The hollow left trunnion of a tilting converter, 279.85 mm outside, needs a flange that joins it to the vessel. The trunnion passes through and projects 6 mm beyond the joint face, where it centres in the mating flange. That flange is 460 mm wide, 430 mm high and 25 mm thick, with a 70 mm wide tab standing 55 mm above its top edge and 22 mm holes at ±195 mm across and ±180 mm up from the axis. Its face holds an O-ring in a groove of 315 mm outside diameter, against air at 34 kPa. The bearing carries 50 kN, 171 mm out from the joint. A fixed tilt scale, marked every 2 degrees, begins 328 mm from the axis, level with it when the vessel is upright, and 57 mm out from the joint. The flange should let the crew read it. Six are needed a year.

The joint has to carry 50 kN × 171 mm = 8.6 kNm of bending and stay flat on its O-ring. I use 40 mm S235 plate, which welds well to the trunnion, cut to the mating flange's 460 x 430 mm. The 280.2 mm bore slips over the trunnion before welding, and the joint face is milled afterwards.

Four M20 threads go right through. With the heads on the mating side, a 60 mm screw gets 35 mm of thread. The worst tilt puts one screw lowest, and it carries 8,600 / 0.53 = 16 kN, or 66 MPa.

The pointer costs nothing extra, because it is cut in the same outline. It tapers to a 2 mm tip 325 mm from the axis, 3 mm inside the scale. It also ends 57 - 40 = 17 mm short of the scale's face, and a 2 degree mark is only 11 mm there, so the crew must read it with the eye in line with the pointer, not from above or below. A 70 mm wide tab stands 55 mm above the top edge, like the mating flange's.

The part in CadQuery (millimetres):

```python
"""Air flange."""

import cadquery as cq

FIT_UP = 0.1
SQUARE_W = 460
SQUARE_H = 430
POINTER_R = 325
TRUNNION_FLANGE_T = 40
SHOULDER_D = 280
SQUARE_BOLTS = [(s * 195, t * 180) for s in (-1, 1) for t in (-1, 1)]
thickness = TRUNNION_FLANGE_T
bore = SHOULDER_D + 2 * FIT_UP
hole = 20
pointer = True

flange = (
    cq.Workplane("XY")
    .rect(SQUARE_W, SQUARE_H)
    .extrude(thickness)
    .edges("|Z")
    .fillet(15)
)
flange = flange.union(
    cq.Workplane("XY").center(0, SQUARE_H / 2).rect(70, 110).extrude(thickness)
)
if pointer:
    flange = flange.union(
        cq.Workplane("XY")
        .polyline([(-SQUARE_W / 2, 30), (-POINTER_R, 1), (-POINTER_R, -1), (-SQUARE_W / 2, -30)])
        .close()
        .extrude(thickness)
    )

result = (
    flange.faces(">Z")
    .workplane(origin=(0, 0, 0))
    .hole(bore)
    .pushPoints(SQUARE_BOLTS)
    .hole(hole)
)
```
